- Lets air in and out of an underwater pressure hull while its tube is pushed on or pulled off. A hand-turned plug closes it for the dive.
- Sits in a 10.2 mm hole in the hull's end cap, 6 mm thick there. The cap's outside has a seat 14 mm across and 1.15 deep, with a 10 x 1.5 O-ring.
- Held from inside by an M10 x 1.5 nut, 5 mm high.
- The plug has an M6 stem 10 mm long, threaded from 2.5 mm down, under a flat knob 14 mm across. A 6 x 1.5 O-ring goes round the stem.
- The nearest fitting is 21 mm away, centre to centre, and measures 18.5 over its corners.
- 1.0 MPa outside, salt water.
- 400 needed yearly.

This is a hollow bolt, turned from 16 mm hexagon bar in 6061-T6 and anodised. The hexagon gives a spanner its grip and clears the next fitting by more than 2 mm, corner to corner.

The M10 shank is 15 mm long: 6 for the cap, 5 for the nut and 4 to spare. Its flat head closes the cap's O-ring seat.

The head's outer face has its own seat, 10 mm across and 1.15 deep. When the knob lands on the metal, the 1.5 mm ring is squeezed by 0.35 mm, or 23 %, however hard the user turns.

Below that the bore is 6.6 mm wide down to 3.5 mm, then M6 to 12 mm, which gives the plug 6.5 mm of thread. A 5 mm hole carries the air on through. The M6 thread lies almost wholly inside the head and the plain part of the shank, so the inner and outer threads overlap by only 0.5 mm and the wall stays thick.

CAD program (CadQuery, mm):

```python
"""Vent bolt."""

import math
import cadquery as cq

SEAT_H = 1.15
BOLT_D = 10
BOLT_L = 15
BOLT_AF = 16
BOLT_HEAD = 8
HEAD_BEVEL = 1.3
VENT_D, VENT_DRILL, VENT_THREAD, VENT_SEAT_D, VENT_CLEAR, VENT_PLAIN = 6, 5, 12, 10, 6.6, 3.5
EDGE = 0.5


def section(points):
    """A half section through points (r, z), revolved about z."""
    return cq.Workplane("XZ").polyline(points).close().revolve(360, (0, 0), (0, 1))


def port_bolt():
    """The M10 body of every fitting in the rear cap; its head bears on z = 0."""
    corner, shank = BOLT_AF / math.sqrt(3), BOLT_D / 2
    bevel = section([(BOLT_AF / 2 - EDGE, BOLT_HEAD), (corner + EDGE, BOLT_HEAD), (corner + EDGE, BOLT_HEAD - HEAD_BEVEL)])
    body = section([(0, 0), (shank, 0), (shank, 1 - BOLT_L), (shank - 1, -BOLT_L), (0, -BOLT_L)])
    return cq.Workplane("XY").polygon(6, 2 * corner).extrude(BOLT_HEAD).cut(bevel).union(body)


result = (
    port_bolt()
    .faces(">Z").workplane(origin=(0, 0, 0))
    .cboreHole(VENT_DRILL, VENT_SEAT_D, SEAT_H)
    .faces(">Z").workplane(origin=(0, 0, 0))
    .hole(VENT_CLEAR, VENT_PLAIN)
    .faces(">Z").workplane(origin=(0, 0, 0))
    .hole(VENT_D, VENT_THREAD)  # M6
)
```
